- A tray for small vials has two acrylic plates, one above the other. This part keeps them apart at each corner.
- Datum: underside of the lower plate.
- The lower plate is 6 mm thick. The underside of the upper one must lie 17 mm up, level with the frame member that it is screwed to.
- An M5 bolt passes through both plates (5.5 mm holes) and through this part.
- The bolt's axis is 9 mm from the plates' edges; do not stand out beyond them.
- Each bolt pulls with about 500 N. Keep the pressure on the acrylic under 15 MPa.
- Dry laboratory, 80 a year.

The two plates fix the length: 17 - 6 = 11 mm. What is left to choose is the ring's section.

A bore of 5.2 mm guides the M5 bolt, so the part stays centred. The outside is 10 mm, which ends 4 mm inside the plates' edges. Less the 0.3 mm chamfer and the plates' 5.5 mm holes, each end bears on about 46 mm², so 500 N gives 11 MPa.

It is turned from 6061-T6 bar. Turning gives square ends and four equal lengths, so the upper plate lies flat on the frame member and is not bent by its screws. Both ends are alike, and the part can go in either way up.

The model, in FreeCAD:

```python
"""Tray spacer. Origin at its lower end, on top of the lower plate: 6 mm above the brief's datum."""

import FreeCAD as App
import Part
from FreeCAD import Vector

HEAD = {3: (5.5, 3, 2.5), 4: (7, 4, 3), 5: (8.5, 5, 4)}
WASHER = {3: (7, 3.2, 0.5), 5: (10, 5.3, 1), "wide": (15, 5.3, 1.2)}  # ISO 7089; ISO 7093 M5
WASHER_T = WASHER[5][2]
CELL = 20
HALF = CELL / 2
FOOT_H = 3
BASE_Z = FOOT_H + HALF
SPACER_BORE = 5.2
POST_D = 10
FLOOR_T = 6
TRAY_Z = [HEAD[5][1] + WASHER_T, BASE_Z + HALF]
TRAY_SPACER_L = TRAY_Z[1] - TRAY_Z[0] - FLOOR_T
SLEEVE_EDGE = 0.3

outside = POST_D
inside = SPACER_BORE
length = TRAY_SPACER_L

r, c = outside / 2, SLEEVE_EDGE

sleeve = Part.makeCylinder(r, length)
rims = [e for e in sleeve.Edges if isinstance(e.Curve, Part.Circle)]
sleeve = sleeve.makeChamfer(c, rims)
bore = Part.makeCylinder(inside / 2, length + 2, Vector(0, 0, -1))

result = sleeve.cut(bore)
Part.show(result)
```
